Please close the side of the cable duct on the turret of a welding robot. Behind it run the power trunks; a 14 mm welding cable comes out through the closure in an M20 gland and is tugged whenever the arm moves. Spatter hits it daily.

The duct ends in a flat rim 12 mm wide. Seen from inside, with the lower left corner as datum, the rim's outer corners are (0, 0), (192, 0), (192, 84), (32, 84) and (−12, 34), rounded by 14, 14, 14, 20 and 22 mm. M5 threads are at (16, 6), (84, 6), (172, 6), (58, 78) and (138, 78). The rim is missing at the upper left, left of x = 44 and above y = 26, where a conduit leaves forward. The gland sits at (158, 54); its nut is 30 mm across flats. 400 a year.

The rim is flat, so a flat plate closes it: mild steel, laser-cut, 3 mm thick and painted. The thickness matters at the upper left, where the plate has no rim behind it and stands free over the conduit's mouth, and round the gland, which passes the cable's tugs into it.

I follow the rim's outline exactly, so no edge stands out to catch a cable. Five 5.5 mm holes take the M5 screws, with 3.25 mm of steel left outside them.

The gland's hole is 20.5 mm. At that place the nut's corners, 17.3 mm from its centre, just clear the inner edge of the rim, 18 mm above. Besides these six holes the plate is closed, because the trunks lie right behind it: even one spare 20 mm hole would let spatter in on them.

CAD program (CadQuery, mm):

```python
"""Cable guard, seen from inside the duct. The brief's datum lies at (-88, 172); the face at z = 3 meets the rim."""

import cadquery as cq

CLEARANCE = {3: 3.4, 4: 4.5, 5: 5.5, 6: 6.6, 8: 9, 10: 11}

DUCT_TOP = 256
DUCT_SIDE = [(-88, 172, 14), (104, 172, 14), (104, DUCT_TOP, 14), (-56, DUCT_TOP, 20), (-100, 206, 22)]  # x, y, radius
GUARD_SCREWS = [(50, 250), (-30, 250), (84, 178), (-4, 178), (-72, 178)]
THIN = 3

WELDING_THREAD = 20
GLAND_AT = (70, 226)

guard = cq.Workplane("XY").polyline([(x, y) for x, y, r in DUCT_SIDE]).close().extrude(THIN)
for x, y, r in DUCT_SIDE:
    guard = guard.edges(cq.selectors.NearestToPointSelector((x, y, THIN / 2))).fillet(r)

result = (
    guard.faces(">Z")
    .workplane(origin=(0, 0, THIN))
    .pushPoints(GUARD_SCREWS)
    .hole(CLEARANCE[5])
    .faces(">Z")
    .workplane(origin=(0, 0, THIN))
    .pushPoints([GLAND_AT])
    .hole(WELDING_THREAD + 0.5)
)
```
